A granule spreader's disc hangs on an 8 mm shaft that turns at 1,250 rpm, and this part holds the shaft's bearings. It is fixed to a 2 mm plate with a 22.2 mm hole and three holes for M3 screws, put in from above on a 15.5 mm radius. From the plate's underside, the disc's hub begins 7.5 mm below and a gear 16.5 mm above; the shaft has a 10 mm collar from 15 mm up. A circuit board above the plate leaves a 24 mm hole. Two 8 x 16 x 5 mm ball bearings and an 8 x 14 x 4 mm lip seal are to be used; below the plate is granule dust, above it must stay dry. The gear pushes sideways with up to 24 N. We build 120 a year.

Both bearings must share one line, so I turn the part from 6061 bar with one through-running seat for the two. At 120 a year a lathe is the cheapest way to such a bore.

A flange, 40 mm across and 6 mm thick, lies under the plate, and a 22 mm barrel rises through the plate and the board. The flange has three tapped M3 holes, so the screws need no nuts in the dust. Overall it runs from 6 mm below the plate's underside to 15 mm above, which leaves 1.5 mm to the disc's hub and to the gear.

The bearing seat is 16.03 mm, so the bearings slide in and are held by retaining compound; pressing them into a wall of about 3 mm would squeeze them. Their centres lie 11 mm apart. Below them is the 14 mm seat for the lip seal, and a 1 mm lip with a 12 mm hole shields the seal from granules.

The part in build123d (millimetres):

```python
"""Bearing cartridge. Heights count up from the flange's lower face, 6 mm below the plate's underside."""

from functools import cache
from math import cos, radians, sin
from build123d import *

CUT = Mode.SUBTRACT


def polar(r, angle):
    return r * cos(radians(angle)), r * sin(radians(angle))


CARTRIDGE_SCREWS = [polar(15.5, 90 + 120 * k) for k in range(3)]


def outline(points, plane=Plane.XY, r=0):
    """A sketch through points; r, or a point's third number, rounds the corner."""
    flat = [tuple(p[:2]) for p in points]
    if sum(a[0] * b[1] - a[1] * b[0] for a, b in zip(flat, flat[1:] + flat[:1])) < 0:
        flat.reverse()
    with BuildSketch(plane) as sketch:
        Polygon(*flat, align=None)
        for p in points:
            if radius := (p[2] if len(p) > 2 else r):
                fillet(sketch.vertices().sort_by_distance((p[0], p[1], 0))[0], radius)
    return sketch.sketch


def holes(points, d, z0, z1):
    with Locations(*((x, y, (z0 + z1) / 2) for x, y in points)):
        Cylinder(d / 2, z1 - z0, mode=CUT)


def turned(profile, arc=360, mode=Mode.ADD):
    """Revolves (radius, z) about Z."""
    revolve(outline(profile, Plane.XZ), Axis.Z, arc, mode=mode)


DISC_BEARING_SEAT = 16.03 / 2  # 688 bearings slide in, with retaining compound
CARTRIDGE = [(6, 0), (20, 0), (20, 6), (11, 6), (11, 20.5), (10.5, 21), (8.3, 21), (DISC_BEARING_SEAT, 20.7), (DISC_BEARING_SEAT, 5), (7, 5), (7, 1), (6, 1)]


@cache
def make_bearing_cartridge():
    with BuildPart() as p:
        turned(CARTRIDGE)
        holes(CARTRIDGE_SCREWS, 3, 0, 6)
    return p.part


result = make_bearing_cartridge()
```
